In a sealed motor controller, six power transistors must pass their heat to the finned aluminium case. Their flat tops face the case's inner floor across a gap of 2.2 mm, which varies a little with casting and soldering. All six lie within 16 mm, in both directions, of a point 7 mm from the case's centre along its length. The part fills this gap. It must insulate, since the transistors carry up to 60 V, and must not load the board hard enough to bend it. The controller runs at 52 A, with peaks of 77 A, on a vibrating drone arm and is never reopened. With eight controllers in a machine, 240,000 pads are used a year.

An air gap would trap the heat, and a hard spacer would touch only the tallest transistor. A soft filled-silicone sheet fits all six tops, conducts heat and insulates.

The sheet is 3 mm thick when free and is squeezed to 2.2 mm, or by 27%. That takes up the differences in height and keeps contact under vibration, while the sheet stays soft enough for the board.

One 32 x 32 mm square covers all six transistors, so there is one piece to place instead of six. Its corners have a 2 mm radius, which suits a bent steel rule. A flat square needs no mould: it is die-cut from sheet with little waste.

CAD program (build123d, mm):

```python
"""Thermal pad. The origin is the middle of its face on the transistors, 7 mm along from the case's centre; z runs toward the case's inner floor."""

from build123d import *

def outline(points, plane=Plane.XY, radius=0):
    """A polygon on a plane; a third number rounds that corner, radius rounds the others."""
    turn = sum(a[0] * b[1] - a[1] * b[0] for a, b in zip(points, [*points[1:], points[0]]))
    with BuildSketch(plane) as sketch:
        Polygon(*[p[:2] for p in points[::1 if turn > 0 else -1]], align=None)
        for p in points:
            if r := p[2] if len(p) > 2 else radius:
                fillet(sketch.vertices().sort_by_distance(p[:2])[0], r)
    return sketch.sketch


def oblong(w, h, at=(0, 0)):
    return [(at[0] + i * w / 2, at[1] + j * h / 2) for i, j in ((-1, -1), (1, -1), (1, 1), (-1, 1))]


def pad(points, plane, height, draft=0, radius=0, mode=Mode.ADD, both_ways=False):
    return extrude(outline(points, plane, radius), height, taper=draft, both=both_ways, mode=mode)


ESC_PAD = (32, 32)
ESC_PAD_T = 3

with BuildPart() as sheet:
    pad(oblong(*ESC_PAD), Plane.XY, ESC_PAD_T, radius=2)

result = sheet.part
```
